- Job: hold eight open 0.1 mL PCR samples in a row at 9.00 mm pitch, for one use. Heights below are from the tube tops.
- Cycler block: aluminium wells, 17° included, 6.0 mm mouth, 11.4 deep; its face lies at most 5 mm down. The sample must sit below that face, behind a wall that delays heat by 1.5 s at most.
- Cap: hollow plug 3 mm long, bead 5.45 to 5.55 mm across at 2.5 mm down, flange on the tube top. It must hold at 98 °C and still open by hand.
- Next strip: 9 mm away, axis to axis.
- Loads: a 105 °C lid pressing 10 N a tube. The tubes then stick with about 3.5 N each, and the strip must lift out by its ends with 6 N at each.
- Users look at the liquid, cut tubes apart and need to know which is first.
- Autoclaved open at 121 °C.
- 5,000,000 a year.

Heat sets the wall. At 0.25 mm, polypropylene passes it in about 0.25² / 0.09 = 0.7 s; 0.4 mm would take 1.8 s. The cone is 6.0 mm across at 11 mm above the tip, so it bears in the well before the tip touches.

Clear medical polypropylene stands 121 °C and stretches enough for a snap. The bead passes a 5.27 mm throat into a 5.35 mm seat, in a barrel wall of 0.41 mm. The throat keeps the cap in when hot plastic relaxes.

Eight tubes letting go together would need 14 N at each end. Pairs of slender arcs, 0.9 × 0.7 mm, let the strip bend so that they release in turn, and are easy to cut. They will keep a slight set.

End tabs reach 2.6 mm past the rims for fingertips, and a pip on one marks the first tube.

It is injection moulded through a gate in each tip, sunk in a dimple. The 0.04 mm undercut of the throat strips off the core.

The part in CadQuery (millimetres):

```python
"""Strip."""

import math
import cadquery as cq

TUBES = 8
PITCH = 9
SPAN = (TUBES - 1) * PITCH
HEIGHT = 15.5
RIM_D = 7.8
RIM_T = 1.2
CROWN_R = 0.3  # top edge of the rim, which stands above the links
EDGE_R = 0.2  # edges of links and tabs, and under the rims
BARREL_D = 6.2
NECK_R = 0.2  # under the rim
EDGE_DRAFT = 3  # rims, links and tabs
DRAFT = 0.5  # barrel and bore
CONE_ANGLE = 17
GAUGE_D = 6
GAUGE_H = 11  # above the tip
TIP_R = 1.1
CONE_WALL = 0.25  # within 0.025 all round
FLOOR_T = 0.4  # over the dimple
DIMPLE_D = 1.3
DIMPLE_H = 0.25  # the gate's pip must not stand out of it
SEAT_D = 5.35
SEAT_DEPTH = 2.5  # where the bead sits with the cap on the rim
THROAT_DEPTH = 1.8
CATCH = 0.04  # how far the throat stands in from the seat
RAMP = 0.5  # from the throat down to the seat
LEAD_IN = 0.6
LEAD_ANGLE = 30
LEAD_R = 1
WEB_T = 0.7
ROOT_D = RIM_D - 0.1  # links and tabs start just inside the rims, and widen there
ROOT_R = 0.3
LINK_D = 7.7
LINK_W = 0.9
LENGTH = 76
TAB_W = 5.5
TAB_R = 1.4
PIP_R = 0.5
PIP_H = 0.35
PIP_INSET = 1.2


def tan(degrees):
    return math.tan(math.radians(degrees))


TAPER = tan(CONE_ANGLE / 2)
TIP_D = GAUGE_D - 2 * GAUGE_H * TAPER
FLOOR_H = DIMPLE_H + FLOOR_T
FLOOR_D = TIP_D + 2 * (FLOOR_H * TAPER - CONE_WALL * math.hypot(1, TAPER))


def shoulder(top, bottom):
    """Where a drafted wall that runs down from top meets the cone that rises from bottom; all as (r, z)."""
    drop = (bottom[0] + (top[1] - bottom[1]) * TAPER - top[0]) / (TAPER - tan(DRAFT))
    return top[0] - drop * tan(DRAFT), top[1] - drop


def turned(points, corners):
    """Revolves the outline through points, as (r, z), with the given corners rounded."""
    outline = cq.Wire.makePolygon([cq.Vector(r, 0, z) for r, z in points], close=True)
    for (r, z), radius in corners:
        corner = min(outline.Vertices(), key=lambda v: math.hypot(v.X - r, v.Z - z))
        outline = outline.fillet2D(radius, [corner])
    return cq.Workplane("XZ").add(outline).toPending().revolve()


def tube_body():
    tip = (TIP_D / 2, -HEIGHT)
    neck = (BARREL_D / 2, -RIM_T)
    edge = (RIM_D / 2, -RIM_T)
    crown = (RIM_D / 2 - RIM_T * tan(EDGE_DRAFT), 0)
    body = turned(
        [(0, -HEIGHT), tip, shoulder(neck, tip), neck, edge, crown, (0, 0)],
        ((tip, TIP_R), (neck, NECK_R), (edge, EDGE_R), (crown, CROWN_R)),
    )
    dimple = cq.Solid.makeCone(DIMPLE_D / 2, DIMPLE_D / 2 - DIMPLE_H, DIMPLE_H, cq.Vector(0, 0, -HEIGHT))
    return body.cut(cq.Workplane(obj=dimple))


def tube_hollow():
    """Holds 0.1 mL in the cone, well below the cap's plug."""
    floor = (FLOOR_D / 2, FLOOR_H - HEIGHT)
    seat = (SEAT_D / 2 + (SEAT_DEPTH - THROAT_DEPTH - RAMP) * tan(DRAFT), -THROAT_DEPTH - RAMP)
    throat = (SEAT_D / 2 - CATCH, -THROAT_DEPTH)
    lead = (throat[0] + (THROAT_DEPTH - LEAD_IN) * tan(DRAFT), -LEAD_IN)
    mouth = (lead[0] + LEAD_IN * tan(LEAD_ANGLE), 0)
    return turned(
        [(0, FLOOR_H - HEIGHT), floor, shoulder(seat, floor), seat, throat, lead, mouth, (0, 0)],
        ((floor, TIP_R - CONE_WALL), (lead, LEAD_R)),
    )


def root(centre, wall, rim, inset):
    """Three points of the arc about centre that leads from a wall into a rim, and one further inside the rim."""
    inward = (rim - centre).normalized()
    arc = [centre + d.normalized() * (ROOT_R + inset) for d in (wall, wall + inward, inward)]
    return arc + [rim - inward * (ROOT_D / 2 - LINK_W)]


def link_outline(inset, z):
    """The link on the +y side, between the two middle rims."""
    rim = cq.Vector(PITCH / 2, 0)
    arm = ROOT_D / 2 + ROOT_R

    def root_centre(reach):
        x = (reach**2 - arm**2 + rim.x**2) / (2 * rim.x)
        return cq.Vector(x, math.sqrt(reach**2 - x**2))

    def flip(p):
        return -p.x, p.y

    outer = root_centre(LINK_D / 2 + ROOT_R)
    inner = root_centre(LINK_D / 2 - LINK_W - ROOT_R)
    a, b, c, d = root(outer, outer.normalized() * -1, rim, inset)
    e, f, g, h = root(inner, inner.normalized(), rim, inset)
    return (
        cq.Workplane("XY", origin=(0, 0, z))
        .moveTo(*flip(a))
        .threePointArc((0, LINK_D / 2 - inset), (a.x, a.y))
        .threePointArc((b.x, b.y), (c.x, c.y))
        .lineTo(d.x, d.y)
        .lineTo(h.x, h.y)
        .lineTo(g.x, g.y)
        .threePointArc((f.x, f.y), (e.x, e.y))
        .threePointArc((0, LINK_D / 2 - LINK_W + inset), flip(e))
        .threePointArc(flip(f), flip(g))
        .lineTo(*flip(h))
        .lineTo(*flip(d))
        .lineTo(*flip(c))
        .threePointArc(flip(b), flip(a))
        .close()
        .val()
    )


def tab_outline(inset, z):
    """The tab at the +x end."""
    rim = cq.Vector(SPAN / 2, 0)
    y = TAB_W / 2 + ROOT_R
    centre = cq.Vector(rim.x + math.sqrt((ROOT_D / 2 + ROOT_R) ** 2 - y**2), y)
    a, b, c, d = root(centre, cq.Vector(0, -1), rim, inset)
    corner_x, corner_y = LENGTH / 2 - TAB_R, TAB_W / 2 - TAB_R
    radius = TAB_R - inset
    middle = radius * math.sqrt(0.5)
    return (
        cq.Workplane("XY", origin=(0, 0, z))
        .moveTo(a.x, a.y)
        .lineTo(corner_x, corner_y + radius)
        .threePointArc((corner_x + middle, corner_y + middle), (corner_x + radius, corner_y))
        .lineTo(corner_x + radius, -corner_y)
        .threePointArc((corner_x + middle, -corner_y - middle), (corner_x, -corner_y - radius))
        .lineTo(a.x, -a.y)
        .threePointArc((b.x, -b.y), (c.x, -c.y))
        .lineTo(d.x, -d.y)
        .lineTo(d.x, d.y)
        .lineTo(c.x, c.y)
        .threePointArc((b.x, b.y), (a.x, a.y))
        .close()
        .val()
    )


def web_part(outline, rim_x):
    """A drafted link or tab, its edges rounded except for those well inside the rim."""
    bottom = outline(0, -RIM_T)
    top = outline(WEB_T * tan(EDGE_DRAFT), WEB_T - RIM_T)
    return (
        cq.Workplane(obj=cq.Solid.makeLoft([bottom, top], True))
        .faces("|Z")
        .edges()
        .filter(lambda e: math.hypot(abs(e.Center().x) - rim_x, e.Center().y) > ROOT_D / 2 - ROOT_R)
        .fillet(EDGE_R)
    )


def row(part, count):
    shape = part.val()
    return cq.Workplane("XY").rarray(PITCH, 1, count, 1).eachpoint(lambda loc: shape.moved(loc))


body, hollow = tube_body(), tube_hollow()
link = web_part(link_outline, PITCH / 2)
tab = web_part(tab_outline, SPAN / 2)
pip = cq.Workplane(
    "XY", origin=(LENGTH / 2 - PIP_INSET, PIP_INSET - TAB_W / 2, WEB_T - RIM_T + PIP_H - PIP_R)
).sphere(PIP_R)

result = (
    row(body, TUBES)
    .combine()
    .union(row(link, TUBES - 1))
    .union(row(link.mirror("XZ"), TUBES - 1))
    .union(tab)
    .union(tab.mirror("YZ"))
    .cut(row(hollow, TUBES))
    .union(pip)
)
```
